Between the tilting and turning joints of a 1:50 model tiltrotator sits one housing; 3,000 a year. Origin where the axes cross, x along tilt, z up along rotation.

- **Tilt, 35 degrees each way:** frame lugs face it at x = 7.65 and -6.45. From each, a 1.15 mm pin reaches 2.35 inward. A rubber ring, bore 2, cord 1, is squeezed to 0.72 against each lug.
- **Rotation:** a neck 8.4 across meets it at z = -3.85. The neck's 4.05 spigot ends at z = -1.85 under a 6.0 mm screw head. A ring of 1 mm cord below that head is squeezed to 0.8.
- **Rods:** eyes 2.1 across and 1.15 thick turn about x at (-3.85, ±6.0, -2.6) on 0.8 rivets with 0.75 knurled ends. Each may push with 31 N.
- **Top:** a 7.4 mm square cover with a 6.5 spigot.

It must show a worm drive across the front, with a cover on a 1.4 mm peg at the near end. Expect a 20 N pull.

The rings' squeezes fix the main faces. The well's floor lies at z = -2.65, which is 0.8 under the screw head, and is 1.2 thick down to the neck. At each end a face stands 0.72 behind the lug, with a 2.1 mm spigot on which the ring is stretched. The spigots stop 0.08 short of the lugs, so rubber and not metal sets the friction.

Zinc die casting suits a shape that is mostly round bulges. The die parts on the flange and steps up to the worm's axis in front and the tilt axis behind; slides form the worm's near end and the front spigot.

Bores are drilled: 4.2 for the neck's spigot, and 1.25 by 2.5 deep for the tilt pins. Each rod fork has a 1.3 slot between 0.85 cheeks. One cheek is drilled 0.85 to pass the rivet, the other 0.65 to hold its knurl. Even if all 31 N bent the cheeks, they would see about 20 MPa.

The part in CadQuery (millimetres):

```python
"""Rotator housing."""

from math import radians, tan
import cadquery as cq

DRAFT = 1  # degrees, on cores and slides
EDGE, FINE_EDGE = 0.25, 0.15  # radii of cast edges
LEAD_IN = 0.1  # the side plates sink so far into the flange, and the rivet drills run so far past a cheek
POINT = 118  # a drill's point
BREAKOUT = 0.3  # a drill runs so far past a through hole
MOUTH = 0.25  # a countersink is so much wider than its hole
RIVET_HOLE = 0.85
RIVET_SEAT = 0.65
CYLINDER_X = -3.85
EYE = (6.0, -2.6)  # y, z from the tilt axis
FRAME_PARTING = 3.0
FRONT_WALL = (7.6, 8.9)
REAR_WALL = (-7.5, -6.4)
BRACKET_CORNER = 0.3
TILT_BORE = (1.25, 2.5)
TILT_RING_GAP = 0.72
RING_SPIGOT, RING_ROOM, RING_CORNER = 2.1, 4.6, 0.4  # across the spigot; the square recess round the ring
END_PLAY = 0.08
FLANGE_R, FLANGE_Z = 5.9, (-3.85, -2.7)
BODY_R, BODY_TOP = 5.35, -0.25
HOUSING_SECTION = [(0, FLANGE_Z[0], 0), (FLANGE_R - 0.05, FLANGE_Z[0], 0.3), (FLANGE_R, FLANGE_Z[1], 0.3), (BODY_R, FLANGE_Z[1], 0.2), (BODY_R - 0.15, BODY_TOP, 0.65), (0, BODY_TOP, 0)]
PLATE, PLATE_H, PLATE_R, PLATE_ANGLE = (1.3, 3.0), 2.1, 4.75, 68  # the flats on the housing's sides; the model's dummy hoses, which are not drawn here, pass over them at full tilt
WELL_D, WELL_FLOOR = 6.6, -2.65
WORM_AT, WORM_R, WORM_Y = (5.25, -1.85), 1.95, (-3.4, 4.2)
WORM_BAND = (2.3, 3.8, -1.5)  # under the front journal: radius, width, z
WORM_FLANGE = (3.4, 0.5)  # across, thick
WORM_BOLTS, WORM_BOLT_CIRCLE = (0.5, 0.25, 8), 2.8  # across, high, count
MOTOR_D, MOTOR_END = 2.6, 6.2
GUARD_END, GUARD_TOP = 6.6, -1.1
JOURNAL_D, JOURNAL_START = 3.8, 3.95
FORK_W, FORK_SLOT, FORK_ROOT = 3.0, 1.3, 4.75
FORK = [(2.2, -3.75, 0), (7.1, -3.75, 0.5), (7.1, -1.65, 0.5), (5.7, -1.5, 1), (3.2, -0.35, 0.6), (2.2, -0.35, 0)]  # y, z
COVER_D = 2.9
COVER_Y = -4.3
COVER_HOLE = (1.6, 3.2)
VALVE_PLINTH = (7.4, 1.2, 1.0)  # square, high, corner
VALVE_PLAY = 0.2
SPIGOT_BORE = 4.2
X = cq.Vector(1, 0, 0)
Z = cq.Vector(0, 0, 1)
SIDES = (-1, 1)
THROUGH = 12  # more than any half size


def slope(height):
    return abs(height) * tan(radians(DRAFT))


def point_depth(across):
    return across / 2 / tan(radians(POINT / 2))


LUG_X = (REAR_WALL[1] - slope(FRAME_PARTING), FRONT_WALL[0] + slope(FRAME_PARTING))
JOURNAL_X = [x - way * END_PLAY for x, way in zip(LUG_X, SIDES)]
RING_X = [x - way * TILT_RING_GAP for x, way in zip(LUG_X, SIDES)]


def rivet_holes(at, way, grip, slot):
    """The holes for a drive rivet in a fork: the seat goes right through, and the first cheek is then opened for the shank."""
    return [(at, way, RIVET_SEAT, grip + LEAD_IN), (at, way, RIVET_HOLE, (grip - slot) / 2 + LEAD_IN)]


FORK_HOLES = [rivet_holes((CYLINDER_X - FORK_W / 2, side * EYE[0], EYE[1]), X, FORK_W, FORK_SLOT) for side in SIDES]
HOUSING_HOLES = [((0, 0, WELL_FLOOR), Z * -1, SPIGOT_BORE, WELL_FLOOR - FLANGE_Z[0] + BREAKOUT),
                 *[((x, 0, 0), X * -way, *TILT_BORE, TILT_BORE[0] + MOUTH) for x, way in zip(JOURNAL_X, SIDES)], *FORK_HOLES[0], *FORK_HOLES[1]]


def outline(corners):
    """A sketch through corners (u, v, radius), each rounded by its radius."""
    points = [corner[:2] for corner in corners]
    sketch = cq.Sketch().polygon(points + points[:1])
    for u, v, radius in corners:
        if radius:
            sketch = sketch.reset().vertices(cq.selectors.NearestToPointSelector((u, v, 0))).fillet(radius)
    return sketch.reset()


def tapered(long, wide, radius, high, angle, crown):
    """A rounded block that stands on z = 0 and narrows upward by the angle; crown rounds its top edge."""
    return (
        cq.Workplane("XY")
        .rect(long, wide)
        .extrude(high, taper=angle)
        .edges("not(#Z)")
        .fillet(radius)
        .faces(">Z")
        .edges()
        .fillet(crown)
    )


def drill_bit(across, depth, mouth=0):
    top = [(mouth / 2, -BREAKOUT), (mouth / 2, 0), (across / 2, (mouth - across) / 2)] if mouth else [(across / 2, -BREAKOUT)]
    return (
        cq.Workplane("XZ")
        .polyline([(0, -BREAKOUT), *top, (across / 2, depth), (0, depth + point_depth(across))])
        .close()
        .revolve(360, (0, 0, 0), (0, 1, 0))
    )


def rod_fork():
    """The housing's fork for the far rod's eye."""
    slot = cq.Workplane("XY", origin=(CYLINDER_X, FORK_ROOT, EYE[1])).box(
        FORK_SLOT, THROUGH, THROUGH, centered=(True, False, True)
    )
    return (
        cq.Workplane("YZ", origin=(CYLINDER_X - FORK_W / 2, 0, 0))
        .placeSketch(outline(FORK))
        .extrude(FORK_W)
        .faces("<X or >X")
        .edges()
        .fillet(FINE_EDGE)
        .cut(slot)
    )


def worm_bulge(near, far):
    """A round bar along the worm, squared off at its lower inner corner."""
    r = WORM_R
    return (
        cq.Workplane("XZ", origin=(WORM_AT[0], far, WORM_AT[1]))
        .moveTo(-r, 0)
        .lineTo(-r, -r)
        .lineTo(0, -r)
        .threePointArc((r * 0.5**0.5, r * 0.5**0.5), (-r, 0))
        .close()
        .extrude(far - near)
    )


def worm_case():
    """The worm's bulge, with a bolted flange at the near end and the hydraulic motor in its guard at the far end."""
    case = worm_bulge(*WORM_Y).faces("<Y or >Y").edges().fillet(EDGE)
    motor = (
        cq.Workplane("XZ", origin=(WORM_AT[0], MOTOR_END, WORM_AT[1]))
        .circle(MOTOR_D / 2)
        .extrude(MOTOR_END - WORM_Y[1])
        .faces(">Y")
        .edges()
        .fillet(EDGE)
    )
    above_guard = cq.Workplane("XY", origin=(0, 0, GUARD_TOP)).box(
        2 * THROUGH, 2 * THROUGH, THROUGH, centered=(True, True, False)
    )
    guard = (
        worm_bulge(WORM_Y[1] - EDGE, GUARD_END)
        .cut(above_guard)
        .faces(">Y")
        .edges()
        .fillet(FINE_EDGE)
    )
    near = (WORM_AT[0], WORM_Y[0], WORM_AT[1])
    flange = cq.Workplane("XZ", origin=near).circle(WORM_FLANGE[0] / 2).extrude(WORM_FLANGE[1])
    bolts = (
        cq.Workplane("XZ", origin=near)
        .workplane(offset=WORM_FLANGE[1])
        .polarArray(WORM_BOLT_CIRCLE / 2, 180 / WORM_BOLTS[2], 360, WORM_BOLTS[2])
        .circle(WORM_BOLTS[0] / 2)
        .extrude(WORM_BOLTS[1])
    )
    cover = cq.Workplane("XZ", origin=near).circle(COVER_D / 2).extrude(WORM_Y[0] - COVER_Y)
    return case.union(motor).union(guard).union(flange).union(bolts).union(cover)


def worm_band():
    return (
        cq.Workplane("XZ", origin=(WORM_AT[0], WORM_BAND[1] / 2, WORM_BAND[2]))
        .circle(WORM_BAND[0])
        .extrude(WORM_BAND[1])
        .faces("<Y or >Y")
        .edges()
        .fillet(FINE_EDGE)
    )


def housing_casting():
    housing = cq.Workplane("XZ").placeSketch(outline(HOUSING_SECTION)).revolve(360, (0, 0, 0), (0, 1, 0))
    plate = tapered(*PLATE, BRACKET_CORNER, PLATE_H, 2 * DRAFT, FINE_EDGE).translate((PLATE_R, 0, FLANGE_Z[1] - LEAD_IN))
    for side in SIDES:
        housing = housing.union(plate.rotate((0, 0, 0), (0, 0, 1), side * PLATE_ANGLE))
    far = rod_fork()
    housing = housing.union(far).union(far.mirror("XZ"))
    housing = housing.union(worm_case()).union(worm_band())

    for x, end, way, foot in zip(RING_X, JOURNAL_X, SIDES, (FLANGE_Z[0], WORM_BAND[2])):
        at = (x, 0, 0)
        length = way * JOURNAL_START - x
        journal = cq.Workplane("YZ", origin=at).circle(JOURNAL_D / 2).extrude(length)
        pedestal = cq.Workplane("YZ", origin=at).moveTo(0, foot / 2).rect(JOURNAL_D, -foot).extrude(length)
        ring_room = (
            cq.Workplane("YZ", origin=at)
            .rect(RING_ROOM, RING_ROOM if way > 0 else THROUGH)
            .extrude(way * TILT_RING_GAP)
            .edges("|X")
            .fillet(RING_CORNER)
        )
        spigot = cq.Workplane("YZ", origin=at).circle(RING_SPIGOT / 2).extrude(end - x)
        housing = housing.union(journal.union(pedestal)).cut(ring_room).union(spigot)
    housing = housing.faces("<X or >X").edges().chamfer(END_PLAY)

    valve_room = (
        cq.Workplane("XY", origin=(0, 0, BODY_TOP))
        .rect(VALVE_PLINTH[0] + VALVE_PLAY, VALVE_PLINTH[0] + VALVE_PLAY)
        .extrude(THROUGH)
        .edges("|Z")
        .fillet(VALVE_PLINTH[2])
    )
    well = (
        cq.Workplane("XY", origin=(0, 0, WELL_FLOOR))
        .circle(WELL_D / 2)
        .extrude(BODY_TOP - WELL_FLOOR, taper=-2 * DRAFT)
    )
    cover_hole = (
        cq.Workplane("ZX", origin=(WORM_AT[0], COVER_Y, WORM_AT[1]))
        .circle(COVER_HOLE[0] / 2)
        .extrude(COVER_HOLE[1], taper=DRAFT)
    )
    return housing.cut(valve_room).cut(well).cut(cover_hole)


piece = housing_casting()
for at, way, *sizes in HOUSING_HOLES:
    place = cq.Plane(origin=at, normal=way).location
    piece = piece.cut(cq.Workplane(obj=drill_bit(*sizes).val().moved(place)))

result = piece
```
